Each drive wheel of an indoor delivery robot hangs on parallel cranks from a bar that is fixed to the frame, and 3,000 such bars are needed a year. From the floor under the axle, with y rearward, the crank pivots are at (y −95.6, z 135) and (−25.6, 135) and the damper's upper pivot at (61, 194), all in flanged bushes of 10 mm outside diameter with 1 mm flanges, on 8 mm screws; the cranks' inner faces are 22 mm apart. A bracket clamps the bar from above at z = 208 with M6 screws at y = −85 and 0, the 21 mm spring hangs below the damper pivot from z = 173, and the wheel's carrier, with its top at z = 110, must stop after rising 12 mm against a 3 mm rubber pad. Peak drive torque can pull a crank pivot with 500 N.

The two crank pivots have to keep their pitch, or the parallel cranks bind. So the bar is milled from 6061 plate, and all three bush seats are reamed in one set-up, with a small lead-in at each end for the bushes.

It is 19.5 mm thick. With two 1 mm flanges that makes 21.5 mm between cranks 22 mm apart, which leaves 0.5 mm of float. At 500 N, two bushes 7.5 mm long on an 8 mm screw see 500/(8 × 15) = 4.2 MPa, which is mild for plastic bushes. At least 5 mm of metal stays round each seat.

The underside does two jobs. Over the wheel carrier it lies at z = 125, so the 3 mm pad ends the travel after 12 mm. Behind the rear crank it steps up to z = 184 and leaves the space below to spring and damper.

The top is one straight face, which seats on the bracket. Its two M6 threads are 15 mm deep, about two and a half diameters, as suits aluminium.

CAD program (FreeCAD, mm):

```python
"""Fixed bar, lying flat as it is milled: x is the robot's y, y is the height above the floor, and z = 0 is the middle of the bar's thickness. So AHEAD points down here."""

import math
import FreeCAD as App
import Part
from FreeCAD import Vector

BAR_T = 19.5
EYE_R = 10
BUSH_D = 10
CRANK = 70
CRANK_LONG = 100
CRANK_ANGLE = 30
CRANK_SPAN = 70
PIVOT_Z = 100
DAMPER_TOP_Z = 194
BRACKET_T = 3
BAR_SCREW_YS = (-85, 0)
DECK_T = 3
LOWER_Z = 214
TAP_DEPTH = 15
PITCH = {3: 0.5, 4: 0.7, 5: 0.8, 6: 1, 8: 1.25}
AHEAD = Vector(0, -1, 0)


def sin(a):
    return math.sin(math.radians(a))


def cos(a):
    return math.cos(math.radians(a))


def tan(a):
    return math.tan(math.radians(a))


def plate(points, thickness):
    """A plate about z = 0 from its corners; the third number in a point rounds that corner."""
    corners = [Vector(x, y, -thickness / 2) for x, y, r in points]
    solid = Part.Face(Part.makePolygon(corners + corners[:1])).extrude(Vector(0, 0, thickness))
    for x, y, r in points:
        edges = [e for e in solid.Edges if e.CenterOfMass.distanceToPoint(Vector(x, y, 0)) < 0.01]
        solid = solid.makeFillet(r, edges)
    return solid


def tapped(at, way, d, depth):
    """A blind thread; its core hole goes three pitches deeper and ends in the drill's point."""
    r, floor = (d - PITCH[d]) / 2, depth + 3 * PITCH[d]
    thread = Part.makeCylinder(d / 2, depth, at, way)
    core = Part.makeCylinder(r, floor - depth, at + way * depth, way)
    point = Part.makeCone(r, 0, r / tan(59), at + way * floor, way)
    return thread.fuse([core, point])


MOVING_PIVOTS = [(s * CRANK_SPAN / 2, PIVOT_Z) for s in (-1, 1)]  # y, z: front, rear
FIXED_PIVOTS = [(y - CRANK * cos(CRANK_ANGLE), z + CRANK * sin(CRANK_ANGLE)) for y, z in MOVING_PIVOTS]
DAMPER_FOOT = (FIXED_PIVOTS[1][0] + CRANK_LONG * cos(CRANK_ANGLE), FIXED_PIVOTS[1][1] - CRANK_LONG * sin(CRANK_ANGLE))
DAMPER_TOP = (DAMPER_FOOT[0], DAMPER_TOP_Z)
LOWER_UNDER = LOWER_Z - DECK_T
BAR_TOP = LOWER_UNDER - BRACKET_T


def bush_seats(pivots):
    """Reamed bores through a bar, with a lead-in at each end."""
    r, z = BUSH_D / 2, BAR_T / 2
    seats = []
    for x, y in pivots:
        bore = Part.makeCylinder(r, BAR_T - 0.8, Vector(x, y, 0.4 - z))
        lower = Part.makeCone(r + 0.4, r, 0.4, Vector(x, y, -z))
        upper = Part.makeCone(r, r + 0.4, 0.4, Vector(x, y, z - 0.4))
        seats.append(bore.fuse([lower, upper]))
    return seats


(front, low), (rear, high) = FIXED_PIVOTS[0], DAMPER_TOP
bar = plate([(front - EYE_R, low - EYE_R, EYE_R), (-8, low - EYE_R, 6), (20, high - EYE_R, 12), (rear + EYE_R, high - EYE_R, EYE_R), (rear + EYE_R, BAR_TOP, 3), (front - EYE_R, BAR_TOP, 3)], BAR_T)
bar = bar.cut(bush_seats([*FIXED_PIVOTS, DAMPER_TOP]))
bar = bar.cut([tapped(Vector(y, BAR_TOP, 0), AHEAD, 6, TAP_DEPTH) for y in BAR_SCREW_YS])

result = bar
Part.show(result)
```
